On the upright steering shaft of a robot vehicle, this part keeps a lever at the right distance below a ball bearing. The lever's top face is the datum; the bearing's inner ring, 17 mm in bore and 24.4 mm across, begins 50 mm above it, and the shaft between them is 17 mm across. One M8 screw in the shaft's foot pulls lever, spacer and ring up against a shoulder with about 15 kN. The whole stack turns 28 degrees each way inside a 32 mm hole in the frame, open to spray from the wheels. One goes into each of 60 vehicles a year.

Everything the screw clamps passes through this sleeve, so it needs square ends and enough section. At 23 mm outside and 17.2 mm inside it has 183 mm2, and 15 kN gives 82 MPa, well within 303 stainless.

The outside stays under the inner ring's 24.4 mm, so it presses on that ring alone and never rubs on the seal beside it. It also leaves 4.5 mm all round in the frame's hole. With 0.2 mm of play it slides over the shaft by hand.

It is turned from bar and faced to 50 mm, since its length sets the lever's height. I choose stainless because spray reaches it, and plating would come out thin in the middle of so long a bore. 303 cuts cleanly on the lathe.

The part in build123d (millimetres):

```python
"""Steering spacer."""

from build123d import *

SPACER_D = 23
DROP_ARM_TOP = 253
SHELF_TOP = 306
STEER_SINK = 3  # the bearing's lower face lies this far below SHELF_TOP, the top of the frame plate that holds it


def half_section(*corners):
    """An outline of radius and height, to be turned about z."""
    return Face(Wire.make_polygon([(r, 0, z) for r, z in corners]))


STEER_SEAT = SHELF_TOP - STEER_SINK
outside = SPACER_D
inside = 17.2
length = STEER_SEAT - DROP_ARM_TOP

with BuildPart() as part:
    revolve(half_section((inside / 2, 0), (outside / 2, 0), (outside / 2, length), (inside / 2, length)), Axis.Z)

result = part.part
```
